- Closes a robot vacuum's wheel gearcase, which swings as the suspension arm. One piece must fit left and right arms, mirror images about the gear line.
- Datum: joint face, on the pivot axis; x along the gear line, outward positive, mm.
- Case rim: radius 14.8 round x 0 and 20.3 round x -54, joined by tangents; wall about 1.5. Pilots for 2.2 screws at (6, ±14) and (-70, ±15).
- Gear pins, diameter 2, at x -15 and -33, ending at +1. Their gears end at -7 and -0.5.
- Axle at x -54: bush 5 x 9 x 5 long. The last gear's 12 mm thrust face is at -0.3.
- Pivot bearing: 8.4 bore, from +4.5 to +6.5.
- Wheel: rim from +4.5 beyond radius 27, hub at +6.5.
- Loads with the motor stalled: about 50 N across the bush, 25 N across the pivot.
- Grease inside, dust outside; 100,000 a year.

The cover is a bearing plate as much as a lid: it holds the axle's outer bush, both pin ends and half the pivot. Moulded in ABS, it gets all of these in one tool, so their spacing repeats. Everything is symmetrical about the gear line, and one mould serves both arms.

The plate is 2 mm thick, with a 0.4 mm rim that drops inside the case. A boss reaches in 6.8 mm to the first gear and a short one to the second; each stops 0.2 mm short of its gear. Pin bores are 2.05 mm, an easy fit for closing by hand.

The bush presses into an 8.93 mm seat, in a boss that ends 0.3 mm short of the hub. A shallow 12.5 mm recess round the seat keeps the plate off the gear's face.

The pivot is a 7.85 mm trunnion, cored to 4.8 mm so that it does not sink.

The model, in build123d:

```python
"""Gearcase cover. The joint face lies at z = 18, and +z points outward; x is measured from the pivot axis."""

import functools
import math
from build123d import *

DRAFT = 1
FINE_DRAFT = 0.5
SMALL_CLEAR = 2.5
SMALL_BOSS = 4.8
LEAD_IN = 0.3
GATE_RELIEF = 0.5  # a flat or a pocket, which keeps a gate's vestige off its neighbour
WHEEL_STAGES = [(0.5, 10, 50), (0.6, 12, 48), (0.7, 14, 46)]  # module, pinion, wheel
CENTRES = [m * (a + b) / 2 for m, a, b in WHEEL_STAGES]
ARM_L = sum(CENTRES)
GEAR_X = [-CENTRES[0], -CENTRES[0] - CENTRES[1]]
CASE_T = 2
CASE_H = 18
CASE_FRONT_R = 15
CASE_REAR_R = 20.5
CASE_EARS, CASE_DRAFT = [(6, 14), (-70, 15)], 0.75
FIRST_GEAR_Z = (3, 6, 11)
SECOND_GEAR_Z = (6.8, 10.8, 17.5)
TRUNNION_D = 8
TRUNNION_L = 6
AXLE_D = 5
GEAR_PIN = 2
OUTPUT_LAND_R = 6


def tan(degrees):
    return math.tan(math.radians(degrees))


def polar(r, degrees):
    return r * math.cos(math.radians(degrees)), r * math.sin(math.radians(degrees))


def both(*places):
    """Each place on the left, then its twin on the right."""
    return [(x, side * y) for x, y in places for side in (1, -1)]


def disc(at, r):
    with BuildSketch() as outline:
        with Locations(at):
            Circle(r)
    return outline.sketch


def poly(points, r=0):
    """With r all its corners are rounded; a corner (x, y, radius) is rounded alone."""
    corners = [p[:2] for p in points]
    clockwise = sum(a[0] * b[1] - a[1] * b[0] for a, b in zip(corners, [*corners[1:], corners[0]])) < 0
    with BuildSketch() as outline:
        Polygon(*(corners[::-1] if clockwise else corners), align=None)
        if r:
            fillet(outline.vertices(), r)
        for x, y, radius in (p for p in points if len(p) > 2):
            fillet(outline.vertices().sort_by_distance((x, y, 0))[0], radius)
    return outline.sketch


def link(a, ra, b, rb):
    """Two circles and the tangents between them."""
    way = math.degrees(math.atan2(b[1] - a[1], b[0] - a[0]))
    off = math.degrees(math.acos((ra - rb) / math.dist(a, b)))
    on = lambda c, r, angle: Vector(c) + Vector(polar(r, angle))
    p, q, s, t = on(a, ra, way - off), on(b, rb, way - off), on(b, rb, way + off), on(a, ra, way + off)
    return Sketch([Face(Wire([Edge.make_line(p, q), Edge.make_three_point_arc(q, on(b, rb, way), s), Edge.make_line(s, t), Edge.make_three_point_arc(t, on(a, ra, way + 180), p)]))])


def prism(outline, z0, z1, draft=0):
    """The outline at z0, drawn to z1; with draft it narrows on the way."""
    solid = Solid.extrude(Pos(0, 0, z0) * outline.faces()[0], (0, 0, z1 - z0))
    sides = [f for f in solid.faces() if f.bounding_box().size.Z > abs(z1 - z0) / 2]
    return solid.draft(sides, Plane((0, 0, z0), z_dir=(0, 0, z1 - z0)), draft) if draft else solid


def peg(at, root, tip, d, draft=FINE_DRAFT):
    """A boss, or the pin that forms a hole: d at its tip, wider at its root."""
    base = Plane((*at, root), x_dir=(1, 0, 0), z_dir=(0, 0, tip - root))
    return Solid.make_cone(d / 2 + abs(tip - root) * tan(draft), d / 2, abs(tip - root), base) if draft else Solid.make_cylinder(d / 2, abs(tip - root), base)


def seat(at, mouth, floor, d, lead=LEAD_IN, draft=0):
    """A bore, d at its floor, with a lead-in of that length at its mouth."""
    r, way = d / 2 + (abs(floor - mouth) - lead) * tan(draft), math.copysign(1, floor - mouth)
    return Pos(*at, 0) * turned([(0, mouth), (r + LEAD_IN, mouth), (r, mouth + way * lead), (d / 2, floor), (0, floor)])


def hole(at, z0, z1, d):
    return peg(at, z0, z1, d, 0)


def turned(points):
    """A profile of (r, z), revolved about z."""
    return Solid.revolve(Plane.XZ * poly(points).faces()[0], 360, Axis.Z)


AXLE_AT, GEAR_PINS = (-ARM_L, 0), [(x, 0) for x in GEAR_X]
COVER_TOP = CASE_H + CASE_T


def case_plan(more=0):
    return link((0, 0), CASE_FRONT_R + more, AXLE_AT, CASE_REAR_R + more)


@functools.cache
def make_gearcase_cover():
    first, second = GEAR_PINS
    with BuildPart() as cover:
        add(prism(case_plan(-CASE_H * tan(CASE_DRAFT)) + [disc(p, SMALL_BOSS / 2 + 0.1) for p in both(*CASE_EARS)], CASE_H, COVER_TOP))
        add([prism(case_plan(-CASE_T) - case_plan(-CASE_T - 1), CASE_H, CASE_H - 0.4), peg(first, CASE_H, FIRST_GEAR_Z[2] + 0.2, 4.6, DRAFT), peg(second, CASE_H, SECOND_GEAR_Z[2] + 0.2, 4.6),
             peg(AXLE_AT, COVER_TOP, CASE_H + 6.2, 12.6), peg((0, 0), COVER_TOP, COVER_TOP + 2.2, TRUNNION_D + 3), peg((0, 0), COVER_TOP, COVER_TOP + TRUNNION_L, TRUNNION_D - 0.15, DRAFT)])
        add([seat(first, FIRST_GEAR_Z[2] + 0.2, CASE_H + 1.05, GEAR_PIN + 0.05, draft=FINE_DRAFT), seat(second, SECOND_GEAR_Z[2] + 0.2, CASE_H + 1.05, GEAR_PIN + 0.05),
             seat(AXLE_AT, CASE_H, CASE_H + 5, 8.93, 2.2), hole(AXLE_AT, CASE_H + 5, CASE_H + 7, AXLE_D + 1), hole(AXLE_AT, CASE_H, CASE_H + GATE_RELIEF, 2 * OUTPUT_LAND_R + 0.5),
             peg((0, 0), COVER_TOP + TRUNNION_L, COVER_TOP, TRUNNION_D - 3.2), *[hole(p, CASE_H, COVER_TOP, SMALL_CLEAR) for p in both(*CASE_EARS)]], mode=Mode.SUBTRACT)
    return cover.part


result = make_gearcase_cover()
```
